Two nested compression springs push a valve stem shut. Neither fits the stem's small collar, so a ring has to pass their force to it. Take z = 0 at the collar's front face, where it rests on the valve plate.

- Collar: 17.5 mm across, from z = 0 to 4. Above it the stem is 14 mm. The ring is slid on from above and pushes the collar down.
- Outer spring: 29 mm outside, 21.8 mm inside, ends at z = 2, up to 532 N.
- Inner spring: 20 mm outside, 15 mm inside, ends at z = 6, up to 264 N.
- Both springs must stay centred on the stem.
- The ring works in a 31 mm bore and must not touch the plate at z = 0, or the force would bypass the collar.
- Dry air at up to 120 °C, 2 million strokes of 13 mm.
- 3,000 a year.

A plain round piece in dry air with modest stress suits 303 stainless, which turns freely from bar.

It is a stepped ring. The brim is 29 mm across and 1.5 mm thick, and carries the outer spring at z = 2. The hub is 21.4 mm across, so it centres the outer spring by its bore. Its top at z = 6 carries the inner spring, which the 14 mm stem centres. A 1.2 mm long chamfer leads the outer spring on.

From below, an 18 mm socket 3.5 mm deep drops over the collar. This leaves the ring's underside at z = 0.5, clear of the plate. The 2 mm left above the socket presses on the collar, and its 14.1 mm bore centres the ring on the 14 mm stem; the socket is looser, with 0.5 mm of play on the collar.

The brim bends where it leaves the hub. The outer spring's 532 N acts about 2 mm out: 532 / (π × 21.4) × 2 / (1.5² / 6) = 42 MPa, low enough for millions of strokes.

The model, in build123d:

```python
"""Spring seat, built up from its underside, which is z = 0.5 in the brief.

SEAT, COLLAR_AT and BRIM_AT count from another datum in the valve; only their differences matter here.
"""

from math import isclose
from build123d import *

EDGE = 0.3  # edge break
LEAD_IN = 1.2  # length of the chamfer that the outer spring passes
SEAT = -25
PLATE_FLOOR = 3
GUIDE_D = 14
COLLAR_D, COLLAR_T = 17.5, 4  # carries the springs
COLLAR_AT = SEAT + PLATE_FLOOR
OUTER_D = 29
BRIM_AT, BRIM_T = COLLAR_AT + 0.5, 1.5
HUB_D, HUB_H = 21.4, 5.5  # the hub centres the outer spring and carries the inner
HUB_BORE, SOCKET_D, SOCKET = GUIDE_D + 0.1, COLLAR_D + 0.5, COLLAR_AT + COLLAR_T - BRIM_AT
UP = (Align.CENTER, Align.CENTER, Align.MIN)
CUT = Mode.SUBTRACT


def section(points, rounded=(), radius=0):
    """Half section of a round piece from (r, z) points, with the named corners rounded."""
    with BuildSketch(Plane.XZ) as sketch:
        Polygon(*points, align=None)
        for corner in rounded:
            fillet(sketch.vertices().sort_by_distance(corner)[0], radius)
    return sketch.sketch


def rod(d, start, end, mode=Mode.ADD):
    with Locations((0, 0, start)):
        Cylinder(d / 2, end - start, align=UP, mode=mode)


def circles(part, *diameters):
    return part.edges().filter_by(GeomType.CIRCLE).filter_by(lambda edge: any(isclose(2 * edge.radius, d) for d in diameters))


SEAT_OUTLINE = [(HUB_D / 2 - EDGE, HUB_H), (HUB_D / 2, HUB_H - LEAD_IN), (HUB_D / 2, BRIM_T), (OUTER_D / 2, BRIM_T)]

with BuildPart() as seat:
    revolve(section([(0, HUB_H), *SEAT_OUTLINE, (OUTER_D / 2, 0), (0, 0)]))
    rod(SOCKET_D, 0, SOCKET, CUT)
    Hole(HUB_BORE / 2)
    chamfer(circles(seat, HUB_BORE).sort_by(Axis.Z)[0], EDGE)

result = seat.part
```
